This is the inboard 378 mm of a survey drone's port aileron, 60 a year, bonded at its outboard end to a second length that it also drives. Measured from the inboard end, it continues a wing section that is 18 mm deep at the hinge line with 65 mm behind it, tapering to 16 and 55 mm; it turns ±20° with a 3 mm rod bonded along the hinge line, which runs in a fixed bracket 3 mm thick with a 7 mm eye at 20 mm, and the bracket's foot stands 10 mm ahead of the hinge. Two more such brackets hold the second length, at 398 and 734 mm, and all three are fixed to a wing with carbon spars. At 328 mm a horn plate 2.5 mm thick, rooted from 5 to 24 mm behind the hinge and up to 0.9 mm above it, brings in the whole aileron's 0.38 N m from below, outdoors from -20 to 40 °C.

The torque is small but the shape is awkward: a tapering section with a round nose, a long bore and two slots. Printed PA12 gives all of that without tooling.

The walls are 0.8 mm. As a closed tube of about 550 mm² at its slim end, it sees 380 / (2 x 550 x 0.8), or under 0.5 MPa. The bracket and the horn bring in concentrated loads, so a solid block stands at each, 15 mm wide at the bracket and 10 mm at the horn, with 2 mm walls at the ends.

The rod's bore is 3.2 mm, for a bond line. The bracket's slot is 8 mm wide and runs from the nose to 5.5 mm behind the hinge, which clears the eye through the full travel. The horn's slot is 2.7 mm wide and open below, so the plate is pushed in and bonded. A 4 mm bore behind the hinge joins the hollow rooms and lets the powder out. The surface is sanded and painted.

The bracket's slot is so wide for the cold and the heat. From 20 to -20 °C, PA12 shrinks by 0.0001 x 40 x 714, or 2.9 mm, between the first bracket and the last; the wing hardly does, and slots of 3.6 mm at all three would allow 0.6 mm in all. From 20 to 40 °C it grows by up to half as much, 1.4 mm, which is also too much for them. The thin rod bows in the hollow rooms sooner than it holds the walls out. So the middle bracket alone places the aileron, in a 3.6 mm slot, and this one has 2.5 mm on either side: 1.5 mm for shrinkage over the 378 mm from the middle bracket, 0.3 mm for the play there, and 0.7 mm for the error in setting it. It is fixed to the wing at about 20 °C, with a 2.5 mm spacer on either side that is then drawn out. The designer of the second length is asked for the same 8 mm slot and 15 mm block at the last bracket, and for the 3.6 mm slot at the middle one.

The model, in FreeCAD:

```python
"""Port inner aileron. x runs outboard, y aft and z up; its inboard end lies at x = 1072, where the hinge line is at y = 266.4, z = 5.4."""

import math
import FreeCAD as App
import Part
from FreeCAD import Vector

SURFACE_WALL = 0.8
RIM = 0.09  # half of the bond line between the aileron's two lengths
BREAK, TIP = (1000, 0, 337), (1830, 58, 219)
WING_THICK, WING_CAMBER = 0.12, 0.03  # NACA 3412
EDGE = 0.8  # half thickness added at a trailing edge
SEAT = 0.2  # a bonded seat in plywood or a printed piece is this much wider
AILERON_HINGE = 0.8
HINGE_ROD_D = 3
START, SPLIT, HORN, BRACKET = 1072, 1450, 1400, 1092
HORN_T = 2.5


def span(middle, size):
    return middle - size / 2, middle + size / 2


def block(x, y, z):
    """A box between the given limits."""
    return Part.makeBox(x[1] - x[0], y[1] - y[0], z[1] - z[0], Vector(x[0], y[0], z[0]))


def rod(d, start, end):
    """A cylinder from one point to another."""
    return Part.makeCylinder(d / 2, (end - start).Length, start, end - start)


def curve(points):
    spline = Part.BSplineCurve()
    spline.interpolate(Points=points, Parameters=[float(i) for i in range(len(points))])
    return spline.toShape()


def naca(t, thick, camber):
    """Camber line and half thickness of a four-digit section at t of its chord."""
    half = 5 * thick * (0.2969 * math.sqrt(t) - 0.126 * t - 0.3516 * t ** 2 + 0.2843 * t ** 3 - 0.1015 * t ** 4) + EDGE * t
    return camber * ((0.8 * t - t * t) / 0.16 if t < 0.4 else (0.2 + 0.8 * t - t * t) / 0.36), half


def station(x):
    """Leading edge and chord of the panel at x."""
    return [u + (v - u) * (x - BREAK[0]) / (TIP[0] - BREAK[0]) for u, v in zip(BREAK[1:], TIP[1:])]


def depth_at(x, y):
    """Middle and half depth of the panel at a place."""
    nose, chord = station(x)
    return naca((y - nose) / chord, WING_THICK * chord, WING_CAMBER * chord)


def hinge_point(x):
    nose, chord = station(x)
    y = nose + AILERON_HINGE * chord
    return Vector(x, y, depth_at(x, y)[0])


def hinge(x):
    """A place on the hinge of the aileron, with x along the hinge and y aft."""
    at = hinge_point(x)
    along = hinge_point(x + 100) - at
    aft = Vector(0, 0, 1).cross(along)
    return App.Placement(at, App.Rotation(along, aft, along.cross(aft), "XYZ"))


def surface_between(start, end, inset=0.0):
    """A length of a control surface with its round nose, or the room inside it."""
    wires = []
    for x in (start, end):
        at, (nose, chord) = hinge_point(x), station(x)
        tail = nose + chord - (9 if inset else 0)
        rows = [(y, *depth_at(x, y)) for y in (at.y, (at.y + tail) / 2, tail)]
        upper, lower = [[Vector(x, y, mid + side * (half - inset)) for y, mid, half in rows] for side in (1, -1)]
        front = at - Vector(0, rows[0][2] - inset, 0)
        wires.append(Part.Wire([
            Part.Arc(lower[0], front, upper[0]).toShape(),
            curve(upper),
            Part.LineSegment(upper[-1], lower[-1]).toShape(),
            curve(lower[::-1]),
        ]))
    return Part.makeLoft(wires, True, True)


HORN_ROOT = (5, 24, 0.9)  # its tab in the surface: from y, to y, top
END_SLOT, END_BLOCK = 8, 15  # at the first and last bracket, past which the surface shrinks and grows; the middle one places it


def make_surface():
    """The inner length of the aileron: hollow, with a solid block at each end, bracket and horn."""
    start, end = START, SPLIT - RIM
    walls = [start + 2, *span(BRACKET, END_BLOCK), *span(HORN, 10), end - 2]
    surface = surface_between(start, end)
    for room in zip(walls[::2], walls[1::2]):
        surface = surface.cut(surface_between(*room, SURFACE_WALL))
    for d, y in ((HINGE_ROD_D + SEAT, 0), (4, 10)):  # hinge rod, and the way out for the powder
        surface = surface.cut(rod(d, hinge(start).multVec(Vector(-5, y, 0)), hinge(end).multVec(Vector(5, y, 0))))
    bracket_slot = block(span(0, END_SLOT), (-20, 5.5), (-20, 20))
    horn_slot = block(span(0, HORN_T + SEAT), (HORN_ROOT[0] - 0.1, HORN_ROOT[1] + 0.1), (-20, HORN_ROOT[2] + 0.1))
    for x, slot in ((BRACKET, bracket_slot), (HORN, horn_slot)):
        surface = surface.cut(slot.transformed(hinge(x).toMatrix()))
    return surface


result = make_surface()
Part.show(result)
```
